Seals the connector panel on the base of a welding robot against grinding dust and splashes of cooling water.

Dimensions are from the panel's middle, y across and z up:
- The panel is flat steel, 208 x 146 mm and 4 mm thick, with 5 mm corner radii.
- It closes an opening of 174 x 126 mm with 8 mm corner radii, in a milled cast-iron face.
- Six M5 screws at y = ±96 and z = -62, 0 and 62 pull it on.
- The finished joint should be 0.8 mm thick.
- Grease may touch the seal. The panel is taken off now and then to change a battery.
- 300 a year.

Grease and water together point to nitrile rubber. A joint of 0.8 mm calls for 1 mm sheet, which is then squeezed by a fifth.

The shape is a frame: panel outline outside, opening inside. That leaves 17 mm of rubber at the sides, where the M5 screws pass, and 10 mm at top and bottom, where four M4 screws pass. The 5.5 mm holes have about 6 mm of rubber between them and the opening, and the 4.5 mm holes 2.75 mm, so the seal runs unbroken inside the screws, which also hold the frame in place while the panel is fitted.

It is laser cut from flat sheet, so it needs no mould. On the long edges the squeeze depends on the panel's stiffness, and that is too low for the six M5 screws alone, which are 96 mm from the middle. Nitrile of about 5 MPa, squeezed by a fifth, pushes back with at least 1 MPa, which is 20 N per mm of length over both 10 mm edges. Under that load the panel, as a beam 146 mm wide and 4 mm thick over 192 mm, would bow by 5 x 20 x 192^4 / (384 x 210000 x 779) = 2.2 mm. The squeeze is only 0.2 mm, so next to none would be left in the middle, and splashes could get in there.

So the gasket has 4.5 mm holes for four more screws, M4 at y = ±32 and z = ±68. They cut the span to 64 mm and the bow to about 0.03 mm. The panel's designer is asked for the same four 4.5 mm holes, and the base's designer for four M4 threads, 9 mm deep, behind them; the screws are M4x12 with button heads.

CAD program (build123d, mm):

```python
"""Panel gasket, lying flat: the panel's y runs along X, its z along Y, and the thickness along Z."""

from build123d import *

GASKET_SHEET = 1
PANEL = (208, 146, 4)
CLEAR = {3: 3.4, 4: 4.5, 5: 5.5, 6: 6.6, 8: 9.0, 10: 11.0, 12: 13.5, 16: 18.0}
FLATS = {"X": Plane.YZ, "Y": Plane.XZ, "Z": Plane.XY}


def flat(axis, level):
    """The plane square to that axis; sketches on it read (y, z), (x, z) or (x, y)."""
    return FLATS[axis].offset(-level if axis == "Y" else level)


def outline(corners):
    """A face through corners (u, v) or (u, v, radius)."""
    shape = Face(Wire.make_polygon([(*c[:2], 0) for c in corners]))
    for u, v, radius in (c for c in corners if len(c) > 2):
        shape = shape.fillet_2d(radius, [shape.vertices().sort_by_distance((u, v, 0))[0]])
    return shape if shape.normal_at().Z > 0 else -shape


def oblong(u0, u1, v0, v1, radius=0):
    return outline([(u, v, radius)[:3 if radius else 2] for u, v in ((u0, v0), (u1, v0), (u1, v1), (u0, v1))])


def disc(d, centre=(0, 0)):
    return Face(Wire.make_circle(d / 2, Plane((*centre, 0))))


def holed(sketch, d, at):
    return sketch - [disc(d, p) for p in at]


def slab(sketch, axis, start, end, taper=0, mode=Mode.ADD):
    """Extrudes a sketch between two levels of an axis; taper is the draft toward the end."""
    way = Vector(*(a == axis for a in "XYZ")) * (end - start)
    faces = [flat(axis, start) * f for f in sketch.faces()]
    extrude([f if f.normal_at().dot(way) > 0 else -f for f in faces], abs(end - start), taper=taper, mode=mode)


def blank(sketch, t):
    """A piece cut from sheet."""
    slab(sketch, "Z", 0, t)


PANEL_SCREWS = [(y, z) for y in (-96, 96) for z in (-62, 0, 62)]
EDGE_SCREWS = [(y, z) for y in (-32, 32) for z in (-68, 68)]  # M4; they keep the panel from bowing off the long edges


def panel_outline():
    return holed(holed(oblong(-PANEL[0] / 2, PANEL[0] / 2, -PANEL[1] / 2, PANEL[1] / 2, 5), CLEAR[5], PANEL_SCREWS), CLEAR[4], EDGE_SCREWS)


with BuildPart() as gasket:
    blank(panel_outline() - oblong(-87, 87, -63, 63, 8), GASKET_SHEET)

result = gasket.part
```
